We need the wheel of a 60 mm axial fan: 22 l/s in free air at 8,000 rpm, turning anticlockwise seen from the inlet.

Depths run from the frame's outlet face. The frame's bore is 57.2 mm at its narrowest, its struts reach depth 3.4, and the inlet face is at 25. The wheel is driven by a steel rotor cup, 28 mm outside with a 1 mm wall. The cup's rim is at depth 8 and its closed end at 22.5, and that end has three 3 mm holes on a 14 mm circle. Inside the cup are a magnet and coils, which must stay free. A circuit board 27 mm across reaches depth 4.8.

The wheel must never slip or creep off the cup. It will be balanced to G6.3, so give the balancer somewhere to add weight; a thin disc covers the front afterwards. Plastic must be V-0. Quantity: 30,000 a year.

Moulding the wheel directly over the cup gives a joint that can't slip. PBT-GF30 V0 flows 0.5 mm under the cup's rim, which holds it along the axis, and into the three holes, which carry the torque.

The wheel is 56 mm across, 0.6 mm clear of the bore, and fills depths 5.5 to 24. That leaves 2.1 mm to the struts and 0.7 mm to the board.

Seven blades stand on a hub about 32 mm across. The tip moves 1.7 times as fast as the root, so the blades twist from about 58° to the plane of rotation at the hub to 38° at the tip. They are thicker at the root. Seen along the axis, each covers less than its 51.4° share at any radius, so no blade hides another and a two-part mould opens straight.

Twelve pockets in the hub's front, 3 mm across and 0.6 deep, take balancing putty.

The part in CadQuery (millimetres):

```python
"""Impeller. Moulded over the rotor's cup, which the mould holds by its shaft."""

from math import radians, tan
import cadquery as cq

WALL = 1.5
DRAFT = 1
SHUT_OFF = 3
MOTOR_SEAT_T = 2
TUBE_TOP = 20
SHAFT_D, SHAFT_END, END_PLAY, CLIP_GROOVE, CLIP_D, CLIP_T = 3, 0.3, 0.1, 2.3, 6, 0.6  # DIN 6799
CUP_D, CUP_Z, CUP_T, CUP_LIP, PEG_D, PEG_PCD = 28, 8, 1, 0.5, 3, 14  # the hub flows under the cup's rim and into three holes in its roof
PUTTY_D, PUTTY_T, PUTTY_PCD, PUTTY_POCKETS = 3, 0.6, 21, 12  # pockets for balancing putty, under the label
HUB_R, HUB_Z, HUB_TOP, HUB_EDGE = 16.2, 5.5, 24, 2
BLADES, TIP_R, BLADE_ANGLE = 7, 28, -40
BLADE = [(13, [(-7.6, 2.5, 5), (-4.2, 13.5, 3.2), (-0.2, 20.3, 1.6)]), (29, [(-9.8, 3, 2.2), (4, 17, 1.7), (18, 23.8, 1)])]
SLOPE = tan(radians(DRAFT))


def blade_ramp():
    """What lies behind the middle of a blade, as seen from the inlet."""
    sections = []
    for radius, points in BLADE:
        tail, middle, end = [(v, z) for v, z, _ in points]
        nose = (end[0] + 0.3, end[1])
        sections.append(
            cq.Workplane("YZ", origin=(radius, 0, 0))
            .moveTo(*tail)
            .threePointArc(middle, end)
            .lineTo(*nose)
            .lineTo(nose[0] + nose[1] * tan(radians(SHUT_OFF)), 0)
            .lineTo(tail[0], 0)
            .close()
            .val()
        )
    return cq.Workplane(obj=cq.Solid.makeLoft(sections, True))


def putty_pockets():
    return (
        cq.Workplane("XY", origin=(0, 0, HUB_TOP))
        .polarArray(PUTTY_PCD / 2, 0, 360, PUTTY_POCKETS)
        .circle(PUTTY_D / 2)
        .extrude(-PUTTY_T)
    )


def make_motor_rotor():
    """Drawn steel cup on its shaft, which has a groove for the clip"""
    roof = HUB_TOP - WALL
    top = cq.Workplane("XY", origin=(0, 0, roof))
    cup = top.circle(CUP_D / 2).extrude(CUP_Z - roof).faces(">Z").edges().fillet(CUP_T)
    inside = cq.Workplane("XY").circle(CUP_D / 2 - CUP_T).extrude(roof - CUP_T)
    tube = top.circle(SHAFT_D / 2 + CUP_T).extrude(TUBE_TOP + END_PLAY - roof)
    shaft = top.circle(SHAFT_D / 2).extrude(SHAFT_END - roof)
    pegs = top.polarArray(PEG_PCD / 2, 0, 360, 3).circle(PEG_D / 2).extrude(-CUP_T)
    groove = make_ring(CLIP_D, CLIP_GROOVE, CLIP_T + 0.05).translate((0, 0, MOTOR_SEAT_T - CLIP_T - 0.05))
    return cup.cut(inside).union(tube).union(shaft).cut(pegs).cut(groove)


def make_ring(outer, bore, height):
    return cq.Workplane("XY").circle(outer / 2).circle(bore / 2).extrude(height)


height = HUB_TOP - HUB_Z
sections = []
for radius, points in BLADE:
    front, back = ([(v, z + side * t / 2) for v, z, t in points] for side in (1, -1))
    sections.append(
        cq.Workplane("YZ", origin=(radius, 0, 0))
        .moveTo(*front[0])
        .threePointArc(front[1], front[2])
        .lineTo(*back[2])
        .threePointArc(back[1], back[0])
        .close()
        .val()
    )
blade = cq.Workplane(obj=cq.Solid.makeLoft(sections, True))

# behind each blade the hub is drafted the other way
pad = cq.Workplane(obj=cq.Solid.makeCone(HUB_R, HUB_R + HUB_TOP * SLOPE, HUB_TOP)).intersect(blade_ramp())

impeller = (
    cq.Workplane(obj=cq.Solid.makeCone(HUB_R, HUB_R - HUB_TOP * SLOPE, HUB_TOP))
    .faces(">Z")
    .edges()
    .fillet(HUB_EDGE)
)
for part in (blade, pad):
    for i in range(BLADES):
        impeller = impeller.union(part.rotate((0, 0, 0), (0, 0, 1), BLADE_ANGLE + i * 360 / BLADES))

result = (
    impeller
    .intersect(cq.Workplane("XY", origin=(0, 0, HUB_Z)).circle(TIP_R).extrude(height))
    .cut(cq.Workplane("XY").circle(CUP_D / 2 - CUP_LIP).extrude(HUB_TOP - WALL - CUP_T))
    .cut(make_motor_rotor())
    .cut(putty_pockets())
)
```
